- A plain bearing for the pins of a robot's steered and swinging front axle; 120 a year.
- Pin: steel C45, 39.95 mm.
- Housing: steel, bored to 46 mm, with a flat end face 60 mm across. One bearing goes in from each end, and a grease room must stay free between them in a 93 mm long housing.
- Movement: slow turns of up to 22° either way.
- Load: up to 10.4 kN across. At the steering pins the lower one also carries 1.6 kN along the pin, on a steel cap 54 mm across. At the swing pin the front wheels' pull puts up to 1.8 kN along the pin, on a flat steel cheek.
- Greased by hand; mud, water, frost and knocks.

Slow swinging under load, with grease and dirt, suits phosphor bronze. Rolling bearings would dent when they rock through so small an angle under knocks.

The bearing is 30 mm long in its seat, so the pressure is 10,400 / (40 x 30) = 8.7 MPa, modest for greased bronze. Two of them leave 33 mm of the housing for grease. A flange 54 mm across and 3 mm thick carries the thrust. With the swing pin's 1.8 kN, the greater thrust, on its 880 mm² that is 2.0 MPa, and neither the steel cap nor the cheek ever rubs on the housing.

The outside is 46.06 mm, a press fit in the 46 mm seat. Pressing closes the bore, so I turn it to 40.06 mm and it ends at about 40.00 mm, with 0.05 mm of play on the pin. Seat and bore are cut from hollow bar in one chucking, which keeps them concentric.

CAD program (CadQuery, mm):

```python
"""Bush."""

import cadquery as cq

PIN_D = 40
BUSH_D = 46
BUSH_L = 30
BUSH_LIP_D = 54
BUSH_LIP = 3
BUSH_FIT = 0.06

r, bore = (BUSH_D + BUSH_FIT) / 2, (PIN_D + BUSH_FIT) / 2  # pressing closes the bore to the pin's size

lip = cq.Workplane("XY").circle(BUSH_LIP_D / 2).circle(bore).extrude(BUSH_LIP)

bush = (
    cq.Workplane("XY")
    .circle(r)
    .circle(bore)
    .extrude(-BUSH_L)
    .union(lip)
    .faces("<Z").edges(cq.selectors.RadiusNthSelector(0)).chamfer(0.5)
    .faces("<Z").edges(cq.selectors.RadiusNthSelector(-1)).chamfer(0.6)
    .faces(">Z").edges(cq.selectors.RadiusNthSelector(-1)).chamfer(0.3)
    .faces(">Z").edges(cq.selectors.RadiusNthSelector(0)).chamfer(0.8)
)

result = bush
```
